Collar and neck of a toy robot join the chest to a head that a child turns by hand. They are split front from back; 400,000 halves are needed a year, two to a toy, preferably from one mould.

Datum: the neck's axis at shoulder height; the seam plane passes through both.

- Chest: spigots 3.8 mm across at x = ±22.5, 13 mm up, stand through the seam; 1.4 mm is free there on each side of it. The chest's opening is 34.8 mm wide at 14 mm up and ends at −5.9 mm.
- Helmet: a rib 1.3 mm thick with a 12.3 mm hole, its underside 24.9 mm up. The opening below it is 18.3 mm wide. Stops inside the helmet, from 25.5 to 28.9 mm up, have their outer faces at x = ±4.6 mm and their free edges 8 mm from the seam plane.
- Turn 45° each way, then a firm stop. The head stays as set, by a greased rubber ring of 2 mm cord with a 12 mm bore.
- Two wires with a plug of 5.9 × 4.5 mm lead through.

One shape serves front and back if it mates with itself turned half round. So a pin stands on one side, 9 mm from the axis, and its socket on the other. The half is moulded in ABS, 1.2 mm thick.

The neck is 18 mm across. Above it a groove of 12 mm diameter and 3.15 mm height takes the rubber ring and the helmet's rib together. With the rib in place about 1.8 mm is left for the 2 mm cord, which presses the rib up against a 16 mm flange. That gives steady friction without a spring or screw.

Two lugs beside the flange reach out to 10.4 mm and are 2.4 mm thick in each half. They meet the helmet's stops at 45°.

An 8.8 mm bore lets the plug pass, whose diagonal is 7.4 mm. Flat lugs, 1.4 mm thick with 4 mm holes, sit on the chest's spigots, so the collar needs no screws of its own. The bib and two fins are decoration.

CAD program (build123d, mm):

```python
"""Collar half. X runs across, Y up from shoulder height, Z out of the seam; SHOULDER_Z and NECK_SEAT_Z are heights above the floor."""

import math
from functools import cache
from build123d import *

S = "smooth"  # marks a point that a curve runs through; all other points are corners
WALL = 1.2  # shells
GAP = 0.15  # between neighbouring mouldings
DRAFT = 1  # degrees
RIB_DRAFT = 0.6
INSIDE_R = WALL / 2  # in the inside corners between walls
UNDER = -1  # a half shell's skin starts this far behind its seam
PLAY = 0.2
NECK_CORD_ROOM = 1.75
SHOULDER_Z = 152.5
CLEAR_D = 2.5
SPIGOT_D = 3.8
PIN_D, PIN_L, PIN_BOSS_D = 2.2, 3, 4.4
LUG_T = 1.4
LUG_W = 7
NECK_R, NECK_SEAT_R, NECK_FLANGE_R, NECK_FLANGE_H, NECK_BORE_R = 9, 6, 8, 2.6, 4.4
NECK_SEAT_Z, NECK_SEAT_H = 177.4, 1.4
NECK_LUG_R = 10.4
NECK_LUG_T = 2.4
COLLAR = [(0, 26), (18.2, 26), (17.1, 14, S), (16, 5.5, S), (14.1, -0.6, S), (10, -4.4, S), (0, -5.6, S)]
COLLAR_SIDE = [(19.8, -4), (19.4, UNDER, S), (16.8, 7, S), (12.6, 13, S), (5, 17, S), (-2, 18, S), (-8, 17.8), (-8, -4)]  # y, z
BIB = [(0, 24), (9.2, 24), (9, 13, S), (7.8, 6.6, S), (4.8, 3.2, S), (0, 2.4, S)]
FIN, FIN_X, BIB_RISE = [(22.4, UNDER), (21.8, 5), (15, 12.6), (12, 11), (12, UNDER)], 15.2, 0.9
CHEST_SCREWS = [(22.5, 13), (11, -15.5)]
COLLAR_PIN = (9, 4)
WIRE_WAY_R = 4.4  # a plug passes


def both(half):
    """An outline and its mirror image about X = 0."""
    return [*half, *[(-p[0], *p[1:]) for p in half[::-1] if p[0]]]


def rect(x0, x1, y0, y1):
    return [(x0, y0), (x1, y0), (x1, y1), (x0, y1)]


def polar(r, angle, centre=(0, 0)):
    return centre[0] + r * math.cos(math.radians(angle)), centre[1] + r * math.sin(math.radians(angle))


def lean(height, angle=DRAFT):
    return height * math.tan(math.radians(angle))


def shifted(outline, inset):
    """An outline moved inward."""
    spots = [Vector(p[0], p[1]) for p in outline]
    hand = math.copysign(1, sum(a.cross(b).Z for a, b in zip(spots, spots[1:] + spots[:1])))
    normals = [Vector(0, 0, hand).cross(b - a).normalized() for a, b in zip(spots, spots[1:] + spots[:1])]
    moved = [spot + (m + n) * (inset / (1 + m.dot(n))) for spot, m, n in zip(spots, normals[-1:] + normals, normals)]
    return [(spot.X, spot.Y, *p[2:]) for spot, p in zip(moved, outline)]


def loop(spots, like):
    """A closed wire through spots, with the corners and the spacing of the outline like."""
    spots, count = [Vector(p) for p in spots], len(like)
    corners = [k for k, p in enumerate(like) if S not in p]
    edges = []
    for a, b in zip(corners or [0], [*corners[1:], corners[0] + count] if corners else [count]):
        run, steps = [spots[k % count] for k in range(a, b + 1)], [0]
        for k in range(a, b):
            steps.append(steps[-1] + math.dist(like[k % count][:2], like[(k + 1) % count][:2]))
        ways = None if corners else [(run[1] - run[-2]) / (steps[1] + steps[-1] - steps[-2])] * 2
        edges.append(Edge.make_line(*run) if len(run) == 2 else Edge.make_spline(run, ways, parameters=steps, scale=False))
    return Wire(edges)


def flat(outline, z=0, inset=0):
    return loop([(p[0], p[1], z) for p in shifted(outline, inset)], outline)


def prism(outline, z0, z1, inset=0, draft=DRAFT):
    """An outline drawn from z0 to z1; it narrows toward z1."""
    return Solid.make_loft([flat(outline, z0, inset), flat(outline, z1, inset + lean(abs(z1 - z0), draft))], ruled=True)


def post(at, d, z0, z1, draft=RIB_DRAFT):
    """A round post or hole, d across at its tip z1 and wider at its root z0."""
    plane, high = Plane((*at, z0), z_dir=(0, 0, z1 - z0)), abs(z1 - z0)
    return Solid.make_cone(d / 2 + lean(high, draft), d / 2, high, plane) if draft else Solid.make_cylinder(d / 2, high, plane)


def rod(start, end, d):
    return Solid.make_cylinder(d / 2, math.dist(start, end), Plane(start, z_dir=Vector(end) - Vector(start)))


def turned(profile, axis=Axis.Z):
    """A profile of (radius, place along the axis) revolved."""
    out = Vector(0, 0, -1) if axis.direction.Z == 0 else Vector(1, 0, 0)
    return Solid.revolve(Face(loop([axis.position + out * p[0] + axis.direction * p[1] for p in profile], profile)), 360, axis)


def height(skin, x, y):
    hits = skin.find_intersection_points(Axis((x, y, -5), (0, 0, 1)))
    return max((spot.Z for spot, _ in hits), default=0)


def bevelled(skin, outline, rise, bevel, lowest=0):
    """A column on an outline whose side crosses the skin as a bevel: it bounds a raised or sunk panel."""
    counts = [math.ceil(edge.length / 4) for edge in flat(outline).edges()]

    def spots(inset):
        edges = flat(outline, 0, inset).edges()
        return [(*tuple(edge @ (k / count))[:2], *[S][:k > 0 or edge.is_closed]) for edge, count in zip(edges, counts) for k in range(count)]

    fine = spots(0)
    foot = [Vector(p[0], p[1], max(height(skin, p[0], p[1]), lowest)) for p in fine]
    brow = [Vector(p[0], p[1], max(height(skin, p[0], p[1]), lowest) + rise) for p in spots(bevel)]
    outer, inner = [a + (a - b) * 0.6 for a, b in zip(foot, brow)], [b + (b - a) * 0.6 for a, b in zip(foot, brow)]
    first, last = ((-25, 70) if rise > 0 else (70, -25))
    rings = [[(p[0], p[1], first) for p in spots(-0.6 * bevel - 0.8)], outer, inner, [(p[0], p[1], last) for p in spots(1.6 * bevel + 0.8)]]
    return Solid.make_loft([loop(ring, fine) for ring in rings], ruled=True)


def panel(skin, outline, rise, bevel, lowest=0):
    """A raised panel on skin(inset)."""
    return skin(-rise) & bevelled(skin(0), outline, rise, bevel, lowest)


def pair(*spots):
    return [(side * x, y) for x, y in spots for side in (1, -1)]


def cut(*tools):
    """A tool is a solid, or a pattern of them in a list."""
    for tool in tools:
        add(tool, mode=Mode.SUBTRACT)


def hole(at, d, z0, z1):
    """A cored hole, d across at its mouth z0."""
    return post(at, d - 2 * lean(abs(z1 - z0), RIB_DRAFT), z0, z1)


def pin(at, z0, z1, d=PIN_D):
    way, root = math.copysign(0.3, z1 - z0), d / 2 + lean(abs(z1 - z0), RIB_DRAFT)
    return turned([(0, z0), (root, z0), (d / 2, z1 - way), (d / 2 - 0.25, z1), (0, z1)]).moved(Pos(*at))


@cache
def collar_skin(inset=0):
    return prism(COLLAR_SIDE, -22, 22, inset, 0).moved(Plane.YZ.location)


def bore_top(skin, at, d=PIN_D):
    return min(height(skin(WALL), *polar(d / 2 + 0.1, angle, at)) for angle in (0, 90, 180, 270)) - 0.2


def pin_socket(skin, at, z0=0, d=PIN_D):
    add(post(at, PIN_BOSS_D - PIN_D + d, 26, z0) & skin(WALL / 2))
    cut(hole(at, d + 0.16, z0 - 0.1, bore_top(skin, at, d)))


def pin_boss(skin, at, z0=0, d=PIN_D):
    add(post(at, max(PIN_BOSS_D - 0.8, d + 0.8), 26, z0) & skin(WALL / 2))
    add(pin(at, z0 + 0.5, -z0 - PIN_L, d))


def collar_way(inset=0):
    return prism(both(COLLAR), -2, 26, inset - 0.3)


def lug(at, root, width=LUG_W, bore=CLEAR_D):
    """A flat lug in the seam from root out to a spigot's hole."""
    way = (Vector(at) - Vector(root)).normalized()
    across, end = Vector(-way.Y, way.X) * (width / 2), Vector(at) + way * (bore / 2 + 1.95)
    corners = [Vector(root) - across, end - across, end + across, Vector(root) + across]
    add(prism([(p.X, p.Y) for p in corners], 0, LUG_T))
    cut(post(at, bore, -1, LUG_T + 1, 0))


@cache
def collar_body(inset):
    return collar_skin(inset) & collar_way(inset + GAP)


def neck(inset=0):
    y = NECK_SEAT_Z - NECK_CORD_ROOM - SHOULDER_Z
    if inset:
        return turned([(0, 8), (NECK_R - inset, 8.2), (NECK_R - inset, y - inset - 0.1), (NECK_BORE_R, y - inset), (NECK_BORE_R, y + 9), (0, y + 9.1)], Axis.Y)
    seat = y + NECK_CORD_ROOM + NECK_SEAT_H
    top = seat + NECK_FLANGE_H
    return turned([(0, 9), (NECK_R, 9.2), (NECK_R, y - 0.4), (NECK_R - 0.3, y - 0.04), (NECK_SEAT_R, y), (NECK_SEAT_R, seat), (NECK_FLANGE_R, seat + 0.1), (NECK_FLANGE_R, top - 0.2), (0, top)], Axis.Y)


def collar_room():
    room = collar_body(WALL).solid()
    return room.fillet(INSIDE_R, room.edges().sort_by(Axis.Z)[-1:])


def neck_room():
    room = neck(WALL)
    return room.fillet(INSIDE_R, room.edges().filter_by(GeomType.CIRCLE).group_by(SortBy.RADIUS)[-1].sort_by(Axis.Y)[-1:])


def collar_wire_way():
    return rod((0, -9, 0), (0, 0, 0), 2 * WIRE_WAY_R)


y = NECK_SEAT_Z - SHOULDER_Z + NECK_SEAT_H
with BuildPart() as collar:
    add(collar_body(0))
    add(panel(collar_skin, both(BIB), BIB_RISE, 0.7))
    for side in (1, -1):
        fin = prism(FIN, side * (FIN_X + 4), side * FIN_X, draft=0).moved(Plane.YZ.location)
        add(fin & collar_way(GAP + 0.03) & prism(rect(side * FIN_X, side * 25, 0, 27), -2, 22, draft=DRAFT))
    add(neck())
    split(bisect_by=Plane.XY)
    add(prism(rect(-NECK_LUG_R, NECK_LUG_R, y + 0.2, y + NECK_FLANGE_H - 0.25), 0, NECK_LUG_T))  # meets the helmet's stops
    for x, y in pair(CHEST_SCREWS[0]):
        lug((x, y), (math.copysign(15.8, x), y), bore=SPIGOT_D + PLAY)
    cut(collar_room(), neck_room(), collar_wire_way())
    for feature, at in zip((pin_boss, pin_socket), pair(COLLAR_PIN)):
        feature(collar_skin, at)

result = collar.part
```
